A robot's electronics need a dust-tight home in the side of its cast frame. The circuit boards hang on a separate flat cover; this part is the enclosure behind it.

- Datum: centre of the cover joint, z pointing into the frame.
- Frame opening: 192 × 152 mm, with M6 threads round it at (±104, ±84) and (0, ±84). The same screws hold the cover.
- Boards fill 150 × 130 mm behind the cover.
- A battery 36 mm high is held at the back by two M5 screws at (±42, −44).
- Fourteen cables enter through a grommet for a 44 mm hole in a 6 mm wall, at (22, 20).
- Other cables pass behind, so stay within z = 120 mm.
- Wood dust, vibration, 300 a year.

One casting in A356 gives a tub with no seams, so dust can enter only at the cover joint and the grommet. At 300 a year a sand pattern pays, while a deep-drawing tool would not.

The room is 178 × 138 mm at its mouth and 100 mm deep. That takes the boards and the battery and leaves space between them for cable bends. Walls are about 5 mm, and both faces taper so that the pattern and the sand part cleanly. The tub is 188 × 148 mm outside at the flange, 2 mm clear of the frame opening on each side.

A 6 mm flange of 230 × 190 mm rests on the frame, and its front is milled flat for the gasket. Six 6.6 mm holes let the cover screws pass through to the frame, so the box needs no screws of its own.

The back is 6 mm to suit the grommet. Two bosses thicken it behind the battery's M5 threads, which therefore stay blind and tight.

The part in build123d (millimetres):

```python
"""Board box."""

import math
from functools import cache
from typing import NamedTuple
from build123d import *

PITCH = {3: 0.5, 4: 0.7, 5: 0.8, 6: 1, 8: 1.25, 10: 1.5, 12: 1.75, 16: 2, 20: 2.5, 24: 3, 27: 2}
FINE = 1.5  # pitch of fine threads, of which this part has none


def polar(radius, angle, centre=(0, 0)):
    return centre[0] + radius * math.cos(math.radians(angle)), centre[1] + radius * math.sin(math.radians(angle))


def corners(u, v, centre=(0, 0)):
    return [(centre[0] + a * u, centre[1] + b * v) for a, b in ((1, 1), (-1, 1), (-1, -1), (1, -1))]


def oblong(u0, u1, v0, v1, r):
    """The four corner circles of a rounded rectangle."""
    return [(u1 - r, v1 - r, r), (u0 + r, v1 - r, r), (u0 + r, v0 + r, r), (u1 - r, v0 + r, r)]


def inset(outline, by, shift=(0, 0)):
    return [(u + shift[0], v + shift[1], r - by) for u, v, r in outline]


HATCH = (230, 190, 3)
HATCH_CORNER = 12
HATCH_SCREWS = corners(104, 84) + [(0, 84), (0, -84)]
BOX_ROOM, BOX_DEEP, BOX_WALL = (178, 138), 100, 6  # sealed box for boards and battery
GLAND_AT, GLAND_HOLE = (22, 20), 44
BATTERY_AT, BATTERY_SCREWS = (0, -44), [(-42, 0), (42, 0)]
CENTRE = ((0, 0),)
CUT = Mode.SUBTRACT


def point(axis, level, at=(0, 0)):
    place = list(at)
    place.insert("XYZ".index(axis), level)
    return Vector(*place)


def plane(axis, level):
    return {"X": Plane.YZ.offset(level), "Y": Plane.XZ.offset(-level), "Z": Plane.XY.offset(level)}[axis]


def facing(way, level, at=(0, 0), turn=0):
    """A place whose z points along way, such as "-Y"."""
    axis, sign = way[1], int(way[0] + "1")
    return Plane(point(axis, level, at), point(axis, 0, polar(1, turn)), point(axis, sign)).location


def hull(outline):
    """The face inside a taut band round the circles (u, v, radius)."""
    if len(outline) == 1:
        return Face(Wire.make_circle(outline[0][2], Plane(outline[0][:2])))
    mu, mv = (sum(c[k] for c in outline) / len(outline) for k in (0, 1))
    ring = sorted(outline, key=lambda c: math.atan2(c[1] - mv, c[0] - mu))
    pairs = list(zip(ring, ring[1:] + ring[:1]))
    normals = [math.degrees(math.atan2(b[1] - a[1], b[0] - a[0]) - math.acos((a[2] - b[2]) / math.dist(a[:2], b[:2]))) for a, b in pairs]
    edges = []
    for (a, b), before, after in zip(pairs, normals[-1:] + normals, normals):
        middle = before + (after - before) % 360 / 2
        edges.append(Edge.make_three_point_arc(*(polar(a[2], t, a) for t in (before, middle, after))))
        edges.append(Edge.make_line(polar(a[2], after, a), polar(b[2], after, b)))
    return Face(Wire(edges))


def polygon(points):
    """The face inside the points; a third number rounds that corner."""
    spots, turns = [Vector(*p[:2]) for p in points], []
    for p, before, here, after in zip(points, spots[-1:] + spots, spots, spots[1:] + spots):
        if len(p) == 2:
            turns.append([here])
            continue
        u, v = (before - here).normalized(), (after - here).normalized()
        half = math.radians(u.get_angle(v)) / 2
        back = p[2] / math.tan(half)
        turns.append([here + u * back, here + (u + v).normalized() * (p[2] / math.sin(half) - p[2]), here + v * back])
    arcs = [Edge.make_three_point_arc(*t) for t in turns if len(t) == 3]
    return Face(Wire([*(Edge.make_line(a[-1], b[0]) for a, b in zip(turns, turns[1:] + turns)), *arcs]))


def drafted(axis, outline, a, crown, b, edge=0, mode=Mode.ADD):
    """Lofts from an outline at level a to a smaller one at b, whose rim is rounded by edge."""
    solid = Solid.make_loft([(plane(axis, level) * hull(o)).outer_wire() for o, level in ((outline, a), (crown, b))], ruled=True)
    if edge:
        solid = solid.fillet(edge, solid.edges().group_by(getattr(Axis, axis))[-1 if b > a else 0])
    return add(solid, mode=mode)


def spun(axis, profile):
    """The solid of a profile of (diameter, level) or (diameter, level, corner radius)."""
    half = polygon([(p[0] / 2, *p[1:]) for p in profile])
    across = point(axis, 0, (1, 0))
    return Solid.revolve(Plane((0, 0, 0), across, across.cross(point(axis, 1))) * half, 360, getattr(Axis, axis))


def turned(axis, profile, at=CENTRE, mode=Mode.ADD):
    solid = spun(axis, profile)
    return add([Pos(point(axis, 0, p)) * solid for p in at], mode=mode)


class Seat(NamedTuple):
    """A milled round face or recess. With fit it is a bore H7 with a lead-in chamfer."""
    name: str
    axis: str
    d: float
    top: float
    floor: float
    at: tuple = CENTRE
    fit: bool = False


class Flat(NamedTuple):
    """A milled face or pocket inside the hull of circles."""
    name: str
    axis: str
    outline: list
    top: float
    floor: float


class Holes(NamedTuple):
    """Drilled, reamed or tapped holes, full size from top to floor."""
    name: str
    axis: str
    d: float
    top: float
    floor: float
    at: tuple = CENTRE
    kind: str = "drill"
    fine: bool = False

    @property
    def pitch(self):
        return FINE if self.fine else PITCH.get(self.d, 0)

    @property
    def drill(self):
        return {"ream": round(self.d - 0.2, 1), "tap": self.d - self.pitch}.get(self.kind, self.d)

    @property
    def drilled(self):
        """Depth to the drill's shoulder."""
        return abs(self.top - self.floor) + (2 * self.pitch if self.kind == "tap" else 0)


class Jigged(NamedTuple):
    """Tapped or reamed holes down the z of a place, drilled in a jig."""
    name: str
    place: Location
    d: float
    depth: float
    at: tuple = CENTRE
    fine: bool = False
    kind: str = "tap"

    @property
    def holes(self):
        return Holes(self.name, "Z", self.d, 0, -self.depth, self.at, self.kind, self.fine)


LEAD_IN, DRILL_POINT = 0.8, 0.3  # chamfer of a fitting bore; a 118 degree point's length in diameters


def swept(cut):
    """The solids that a machined feature takes away."""
    if isinstance(cut, Jigged):
        return [cut.place * solid for solid in swept(cut.holes)]
    down = math.copysign(1, cut.floor - cut.top)
    if isinstance(cut, Flat):
        return [Solid.extrude(plane(cut.axis, cut.top) * hull(cut.outline), point(cut.axis, cut.floor - cut.top))]
    if isinstance(cut, Seat):
        mouth = [(cut.d + 2 * LEAD_IN, cut.top), (cut.d, cut.top + down * LEAD_IN)] if cut.fit else [(cut.d, cut.top)]
        profile = [*mouth, (cut.d, cut.floor), (0, cut.floor)]
    else:
        end = cut.top + down * cut.drilled
        pilot = [(cut.drill, cut.floor), (cut.drill, end)] if cut.kind == "tap" else []
        profile = [(cut.d, cut.top), (cut.d, cut.floor), *pilot, (0, end + down * DRILL_POINT * cut.drill)]
    solid = spun(cut.axis, [(0, cut.top), *profile])
    return [Pos(point(cut.axis, 0, p)) * solid for p in cut.at]


def machine(cuts):
    """Takes the machined features off the part in hand."""
    if cuts:
        add([solid for cut in cuts for solid in swept(cut)], mode=CUT)


def centred(size, r, at=(0, 0)):
    return oblong(at[0] - size[0] / 2, at[0] + size[0] / 2, at[1] - size[1] / 2, at[1] + size[1] / 2, r)


@cache
def board_box_outside():
    room, back = centred(BOX_ROOM, 6), BOX_DEEP + BOX_WALL
    with BuildPart() as box:
        drafted("Z", centred(HATCH, HATCH_CORNER), -2, inset(centred(HATCH, HATCH_CORNER), 0.3), BOX_WALL)
        drafted("Z", inset(room, -5), 0, inset(room, -3), back, 4)
        turned("Z", [(0, BOX_DEEP), (20, BOX_DEEP), (16, back + 8), (0, back + 8)], BATTERY_HOLES)
    return box.part


@cache
def board_box_room():
    with BuildPart() as room:
        drafted("Z", centred(BOX_ROOM, 6), -6, inset(centred(BOX_ROOM, 6), 2), BOX_DEEP, 3)
    return room.part


BATTERY_HOLES = [(BATTERY_AT[0] + u, BATTERY_AT[1] + v) for u, v in BATTERY_SCREWS]
BOARD_BOX_CUTS = [Flat("joint face", "Z", inset(centred(HATCH, HATCH_CORNER), -3), -2, 0), Seat("gland hole", "Z", GLAND_HOLE, BOX_DEEP, BOX_DEEP + BOX_WALL + 1, [GLAND_AT]),
                  Holes("screw holes", "Z", 6.6, 0, BOX_WALL + 1, HATCH_SCREWS), Jigged("battery screws", facing("-Z", BOX_DEEP, BATTERY_AT), 5, 9, BATTERY_SCREWS)]
outside = board_box_outside()
room = board_box_room()
cuts = BOARD_BOX_CUTS

with BuildPart() as casting:
    add(outside)
    add(room, mode=CUT)
    machine(cuts)

result = casting.part
```
